Where the lead leaves a small servo, something has to keep out dust and splashes and protect the wires from the edge of the case. The lead is three round cores of 1.2 mm lying flat side by side. The opening is 5.6 x 3.0 mm with 0.5 mm corners, in a wall 1.0 mm thick. It is split across its middle: one half is in each of two mouldings, which close on each other last. Users bend and tug the lead. We need 200,000 a year.

The split opening allows a one-piece sleeve that is laid in and then pinched, so nothing has to be forced through a hole. It is moulded in NBR rubber.

The neck is 6.0 x 3.4 mm when free, 0.4 mm over the opening each way. Above and below the cores its wall is (3.4 - 1.2) / 2 = 1.1 mm. Closing the case squeezes that to 0.9 mm, or 18%, which presses the rubber on to both lead and case.

The way through is a flat slot of 3.6 x 1.2 mm, the size of the three cores together.

A flange of 7.2 x 4.4 mm, 1.0 mm thick, sits inside the wall and stops the sleeve from being pulled out. The outer end has the same size at the wall and tapers to 6.6 x 3.8 mm over 1.0 mm, which keeps the bending wires off the edge. The neck is 1.05 mm long, so the wall fits between the two.

The sleeve alone does not hold the lead itself against a tug. With a modulus of about 5 MPa, the 18% squeeze presses at 0.9 MPa on 2 x 3.6 x 1.05 = 7.6 mm² of the cores, or 7 N; at a friction of 0.5 they slip at about 3.5 N, where a firm tug is 20 N or so, and the pull would then come on their solder joints inside the case. So a nylon cable tie 2.5 mm wide is drawn tight round the three cores against the inner face of the flange, and a tug ends at the wall. Drawn to 20 N, it presses on the cores with 2π x 20 = 126 N in all, and at a friction of 0.3 it holds about 38 N. With its head it is over 5 mm high, so it cannot follow the cores through the 3.0 mm opening. The head, under 4 mm high, lies toward the floor of the case, where over 4 mm is free beside the cores. The tie goes on after the sleeve and before the case is closed, and the cores keep a little slack between it and their solder joints, as the rubber gives under a tug.

CAD program (FreeCAD, mm):

```python
"""Grommet. Along x from the outside of the end wall; its neck is drawn free, and the seam pinches it.

A cable tie round the cores, against the flange's inner face, takes the tugs on the lead.
"""

import math

import FreeCAD as App
import Part
from FreeCAD import Vector

WALL = 1.0
LAP_PLAY = 0.05
LEAD_D = 1.2
NECK, FLANGE, BOOT_END, GROMMET_R = (5.6, 3), (7.2, 4.4), (6.6, 3.8), 0.5
FLANGE_T, BOOT_L, PINCH = 1.0, 1.0, 0.4  # the window squeezes the neck's wall 18%, on to the lead


def rounded_rectangle(x, width, height, radius):
    y, z = width / 2, height / 2
    yc, zc = y - radius, z - radius
    ym, zm = yc + radius * math.sqrt(0.5), zc + radius * math.sqrt(0.5)
    return Part.Wire([
        Part.LineSegment(Vector(x, -yc, -z), Vector(x, yc, -z)).toShape(),
        Part.Arc(Vector(x, yc, -z), Vector(x, ym, -zm), Vector(x, y, -zc)).toShape(),
        Part.LineSegment(Vector(x, y, -zc), Vector(x, y, zc)).toShape(),
        Part.Arc(Vector(x, y, zc), Vector(x, ym, zm), Vector(x, yc, z)).toShape(),
        Part.LineSegment(Vector(x, yc, z), Vector(x, -yc, z)).toShape(),
        Part.Arc(Vector(x, -yc, z), Vector(x, -ym, zm), Vector(x, -y, zc)).toShape(),
        Part.LineSegment(Vector(x, -y, zc), Vector(x, -y, -zc)).toShape(),
        Part.Arc(Vector(x, -y, -zc), Vector(x, -ym, -zm), Vector(x, -yc, -z)).toShape(),
    ])


def lead_way(x):
    r = LEAD_D / 2
    y = 3 * LEAD_D / 2 - r
    return Part.Face(Part.Wire([
        Part.LineSegment(Vector(x, -y, -r), Vector(x, y, -r)).toShape(),
        Part.Arc(Vector(x, y, -r), Vector(x, y + r, 0), Vector(x, y, r)).toShape(),
        Part.LineSegment(Vector(x, y, r), Vector(x, -y, r)).toShape(),
        Part.Arc(Vector(x, -y, r), Vector(x, -y - r, 0), Vector(x, -y, -r)).toShape(),
    ]))


flange = Part.Face(rounded_rectangle(-WALL - LAP_PLAY, *FLANGE, GROMMET_R)).extrude(Vector(-FLANGE_T, 0, 0))
neck = Part.Face(
    rounded_rectangle(0, NECK[0] + PINCH, NECK[1] + PINCH, GROMMET_R + PINCH / 2)
).extrude(Vector(-WALL - LAP_PLAY, 0, 0))
boot = Part.makeLoft([
    rounded_rectangle(0, *FLANGE, GROMMET_R),
    rounded_rectangle(BOOT_L, *BOOT_END, GROMMET_R),
], True)
part = flange.multiFuse([neck, boot]).removeSplitter()

way_l = BOOT_L + WALL + FLANGE_T
part = part.cut(lead_way(-way_l).extrude(Vector(2 * way_l, 0, 0)))

result = part
Part.show(result)
```
